This pulley takes the motor's belt in the first stage of a robot's tool rotation. The motor has a flanged 18-tooth AT5 pulley, and the stage must reduce 3 to 1.

Datum: top of the shaft's upper bearing, heights upward.

- Shaft: Ø15.01, ending at height 19, with an M6 thread in its end for a screw and an 18 mm washer. Key 5 × 5 × 12, standing 2 mm out of the shaft, middle at height 10.5.
- Bearing: only its inner ring, 20.4 mm outside, may be touched.
- Belt: 16 mm wide, middle at height 10.5.
- Cables pass 54 mm from the axis, and two bosses of the arm's casting stand 49.5 mm from it, both at the belt's height.

Peak torque 3.75 N m, 1,333 rpm, frequent reversals; low inertia and no belt play are wanted. 200 a year.

3 to 1 from 18 teeth makes 54, with a tip diameter of 84.72 mm. The belt's back then runs at about 44 mm radius, 10 mm clear of the cables and over 5 mm clear of the bosses.

6061-T6 keeps the inertia down. The blank is turned, hobbed and topped, the keyway is broached, and the whole is hard anodised. Grooves leave the belt's tooth at most 0.01 mm of play. The drawn sizes hold after anodising: a layer of 0.03 mm, half of which grows outward, narrows bore, keyway and grooves by 0.03 mm, so they are cut that much wider. The load is small: 3.75 N m / 0.043 m = 87 N at the teeth, and 36 MPa on the key's 7 mm straight length.

The toothed face is 18 mm wide for the 16 mm belt. A hub of Ø19 × 1.5 mm under it touches only the bearing's inner ring. Together they reach height 19.5, half a millimetre past the shaft's end, so the washer clamps the pulley. Six 14 mm holes lighten the web, and three of 4.5 mm hold the blank while it is topped.

The hub is Ø19 so that the keyway, which reaches 9.8 mm from the axis, runs out through it: the hub ends at 9.5. A hub of Ø20 would end at 10 and leave a sliver at most 0.2 mm thick, which could break off beside the bearing.

CAD program (CadQuery, mm):

```python
"""Counter pulley. z = 0 is the underside of the toothed face, 1.5 above the brief's datum; z points upward."""

import math
import cadquery as cq

BEARING_D = 15
CLEAR = {3: 3.4, 4: 4.5, 5: 5.5, 6: 6.6, 8: 9}
BELT_PITCH = 5
BELT_LAND, BELT_TOOTH, HOB_ANGLE = 0.61, (3.62, 2.5, 1.2), 20  # AT5
HOB_MODULE, GROOVE_PLAY = 1.5, 0.01  # hobbed oversize and topped, so that the groove just takes the belt's tooth: the zero-gap form with involute flanks
FIT = 0.03  # what the bore has over its nominal size
TEETH, BELT_WIDTH = 54, 16
KEY_W = 5


def pitch_r(teeth):
    return teeth * BELT_PITCH / math.tau


def tip_d(teeth):
    return round(2 * (pitch_r(teeth) - BELT_LAND), 2)


def flank_angle(teeth, shift, r):
    """Half the angle of a hobbed groove at the radius r."""
    angle = math.radians(HOB_ANGLE)
    lean = math.acos(min(HOB_MODULE * teeth / 2 * math.cos(angle) / r, 1))
    return (math.pi / 2 - 2 * shift * math.tan(angle)) / teeth - math.tan(angle) + angle + math.tan(lean) - lean


def hob_shift(teeth):
    """The shift at which the belt's tooth, as it lies round the pulley, has no more than GROOVE_PLAY between the flanks."""
    (root, tip, high), r = BELT_TOOTH, tip_d(teeth) / 2
    spare = min(flank_angle(teeth, 0, r - high * k) - (root + (tip - root) * k + GROOVE_PLAY) / 2 / pitch_r(teeth) for k in (0, 0.5, 1))
    return round(spare * teeth / 2 / math.tan(math.radians(HOB_ANGLE)), 3)


def polar(r, t):
    return (r * math.cos(t), r * math.sin(t))


def toothed(teeth, side):
    """A pulley's section, with a groove on +x. side: one flank as (radius, angle from the groove's middle), from root to tip."""
    step = math.tau / teeth
    tip, tip_angle = side[-1]
    section = cq.Workplane("XY").moveTo(*polar(tip, -tip_angle))
    for k in range(teeth):
        groove = [(r, k * step - t) for r, t in side[::-1]] + [(r, k * step + t) for r, t in side]
        for r, t in groove[1:]:
            section = section.lineTo(*polar(r, t))
        section = section.threePointArc(polar(tip, (k + 0.5) * step), polar(tip, (k + 1) * step - tip_angle))
    return section.close()


def hobbed(teeth):
    shift, tip = hob_shift(teeth), tip_d(teeth) / 2
    root = HOB_MODULE * (teeth / 2 + shift - 1.25)
    return toothed(teeth, [(r, flank_angle(teeth, shift, r)) for r in (root, (root + tip) / 2, tip)])


HUB_D = 19
COUNTER_HUB, COUNTER_FACE = 1.5, BELT_WIDTH + 2
BORE_R, BORE_LEAD = (BEARING_D + FIT) / 2, 0.3
HUB_KEYWAY = BEARING_D / 2 + 2.3  # DIN 6885; past the hub's radius, so that no sliver is left

hub = cq.Workplane("XY").circle(HUB_D / 2).extrude(-COUNTER_HUB)

bore = (
    cq.Workplane("XZ")
    .polyline([
        (0, -COUNTER_HUB),
        (BORE_R + BORE_LEAD, -COUNTER_HUB),
        (BORE_R, -COUNTER_HUB + BORE_LEAD),
        (BORE_R, COUNTER_FACE - BORE_LEAD),
        (BORE_R + BORE_LEAD, COUNTER_FACE),
        (0, COUNTER_FACE),
    ])
    .close()
    .revolve(360, (0, 0, 0), (0, 1, 0))
)

# to hold it while it is topped, and to lighten it
clamp_holes = cq.Workplane("XY").polarArray(40 / 2, 60, 360, 3).circle(CLEAR[4] / 2).extrude(COUNTER_FACE)
light_holes = cq.Workplane("XY").polarArray(58 / 2, 30, 360, 6).circle(14 / 2).extrude(COUNTER_FACE)

keyway = (
    cq.Workplane("XY", origin=(0, 0, -COUNTER_HUB))
    .box(HUB_KEYWAY, KEY_W, COUNTER_HUB + COUNTER_FACE, centered=(False, True, False))
)

result = (
    hobbed(TEETH)
    .extrude(COUNTER_FACE)
    .union(hub)
    .cut(bore)
    .cut(clamp_holes)
    .cut(light_holes)
    .cut(keyway)
)
```
